- Guides a robot's cables down through the hollow reducer in its base and keeps them off the fast input shaft.
- Datum: underside of the turret over the reducer's output, z = 0, positive downward.
- Output, turning with the turret: recess 36.4 mm in diameter with its floor at z = 2, then a 25.1 mm bore to z = 11.5.
- The turret's own cable hole is 28 mm in diameter and closes over the recess.
- Input shaft: 27 mm bore, up to 2,920 rpm. Its pulley ends at z = 72.8.
- Cable bundle: 13 mm thick, loose and greased, twisting 170° each way.
- Below the pulley the cables bend away; the tube may reach z = 85.
- 2,000 a year.

Cables that twist all day need a smooth wall between them and a shaft at nearly 3,000 rpm. I turn the tube from acetal, which is slippery, needs no coating and does not chafe insulation.

The outside is 25 mm. That fits the output's 25.1 mm bore, which keeps the tube straight, and leaves 1 mm of air all round to the spinning shaft. A 1.5 mm wall gives a 22 mm bore, so the 13 mm bundle can move and twist freely.

At the top a flange of 36 × 2 mm fills the recess. The turret covers its outer 4 mm and shuts it in, so the tube needs no screws and turns with the output. It is 75 mm long and ends 2.2 mm past the pulley, so the cables leave it beyond the last turning part. The upper mouth has a 1.5 mm chamfer and the lower one 0.5 mm, to take off the edges that the wires rub on.

CAD program (build123d, mm):

```python
"""J1 cable tube.

z = 0 is the flange's upper face, under the turret. Here z points up, against the brief, so the tube ends at z = -75.
"""

from build123d import *

LEAD = 0.5
TUBE = {"J1": (25, 22, 36, 75), "J4": (17.5, 15, 26, 51)}  # cable tubes: outside, bore, flange, length
TUBE_FLANGE = 2


def chamfered(profile):
    """(radius, z) points of a half section given as (diameter, z) corners; a third number chamfers that corner."""
    spots, points = [Vector(p[0] / 2, p[1]) for p in profile], []
    for k, p in enumerate(profile):
        beside = (spots[k - 1], spots[(k + 1) % len(spots)])
        points += [spots[k] + (q - spots[k]).normalized() * p[2] for q in beside] if len(p) > 2 else [spots[k]]
    return [(p.X, p.Y) for p in points]


def half_section(profile):
    return Face(Wire.make_polygon([(r, 0, z) for r, z in chamfered(profile)]))


def machine(setups):
    """Cuts the features of each (plane, features) from the piece that is being built."""
    for plane, features in setups:
        for feature in features:
            add([plane.location * solid for solid in feature.solids()], mode=Mode.SUBTRACT, clean=False)


def tube_profile(joint):
    outside, bore, flange, long = TUBE[joint]
    return [(bore, -long, LEAD), (outside, -long, 0.3), (outside, -TUBE_FLANGE), (flange, -TUBE_FLANGE), (flange, 0), (bore, 0, 1.5)]


profile = tube_profile("J1")
setups = ()

with BuildPart() as piece:
    revolve(half_section(profile), Axis.Z)
    machine(setups)

result = piece.part
```
